Inside a toy's gearmotor, this gear takes the drive off the motor. Distances are from the motor's front face, along its shaft.

The shaft is 2 mm thick and ends at 9.4 mm. The motor's bearing boss reaches 1.6 mm, and a fixed boss of the case begins at 10.9 mm. Your gear drives a nylon face gear of 30 teeth, module 0.5, pressure angle 20°, and must turn it at three tenths of the motor's speed. The face gear's teeth lie between 8.6 and 10.0 mm, and their roots come within 3.05 mm of the shaft's axis.

The motor turns at up to 12,500 rpm, and its current limit holds the torque to 1.3 mN m. The case is greased and closed. Fitting is by hand press; 40,000 a year are needed.

Three tenths of the speed from 30 teeth means nine. So few teeth would be undercut and weak at the root, so I shift the profile outward by 0.3 module. The tips then reach 2.9 mm from the axis and clear the face gear's roots by 0.15 mm.

The gear is 6 mm long and sits from 4.7 to 10.7 mm. That covers the face gear's whole tooth width and still leaves 4.7 mm on the shaft.

The bore is 1.96 mm, pressed on the 2 mm shaft: a stretch of 2 %, which acetal accepts. It has to pass on just 1.3 N at the shaft's surface. Between bore and tooth roots 0.8 mm remains. A small lead-in starts the press straight.

At the pitch radius of 2.25 mm the teeth carry 0.6 N. Moulded acetal does that easily and runs well against nylon.

The part in CadQuery (millimetres):

```python
"""Pinion. z = 0 is its end toward the motor, with the bore's lead-in, 4.7 mm from the motor's front face."""

import math
import cadquery as cq

LEAD_IN = 0.3
MODULE, PRESSURE, BACKLASH = 0.5, 20, 0.08
PINION_TEETH = 9
SHIFT = 0.3  # profile shift, in modules
PINION_L = 6
MOTOR_SHAFT_D = 2


def revolve_section(*points):
    """Turns a section of (radius, z) points about the z axis."""
    return cq.Workplane("XZ").polyline(points).close().revolve(360, (0, 0), (0, 1))


def involute(angle):
    return math.tan(angle) - angle


def half_tooth(teeth, shift, radius):
    """Half the angle that an involute tooth spans at this radius, in radians."""
    pressure, pitch_r = math.radians(PRESSURE), MODULE * teeth / 2
    thickness = MODULE * (math.pi / 2 + 2 * shift * math.tan(pressure)) - BACKLASH / 2
    return thickness / (2 * pitch_r) + involute(pressure) - involute(math.acos(min(1, pitch_r * math.cos(pressure) / radius)))


def spur_teeth(teeth, z0, z1, shift=0):
    """An involute gear between two heights, with a tooth toward +x."""
    pitch_r, step = MODULE * teeth / 2, 2 * math.pi / teeth
    tip, root = pitch_r + MODULE * (1 + shift), pitch_r - MODULE * (1.25 - shift)
    base = pitch_r * math.cos(math.radians(PRESSURE))
    middle = (base + tip) / 2
    foot, waist, crest = [half_tooth(teeth, shift, r) for r in (base, middle, tip)]

    def at(r, a):
        return r * math.cos(a), r * math.sin(a)

    profile = cq.Workplane("XY", origin=(0, 0, z0)).moveTo(*at(root, -foot))
    for k in range(teeth):
        a = k * step
        if k > 0:
            profile = profile.lineTo(*at(root, a - foot))
        profile = (
            profile.lineTo(*at(base, a - foot))
            .threePointArc(at(middle, a - waist), at(tip, a - crest))
            .lineTo(*at(tip, a + crest))
            .threePointArc(at(middle, a + waist), at(base, a + foot))
            .lineTo(*at(root, a + foot))
        )
    return profile.close().extrude(z1 - z0)


r = MOTOR_SHAFT_D / 2 - 0.02
bore = revolve_section((0, 0), (r + 0.15, 0), (r, LEAD_IN), (r, PINION_L), (0, PINION_L))

result = spur_teeth(PINION_TEETH, 0, PINION_L, SHIFT).cut(bore)
```
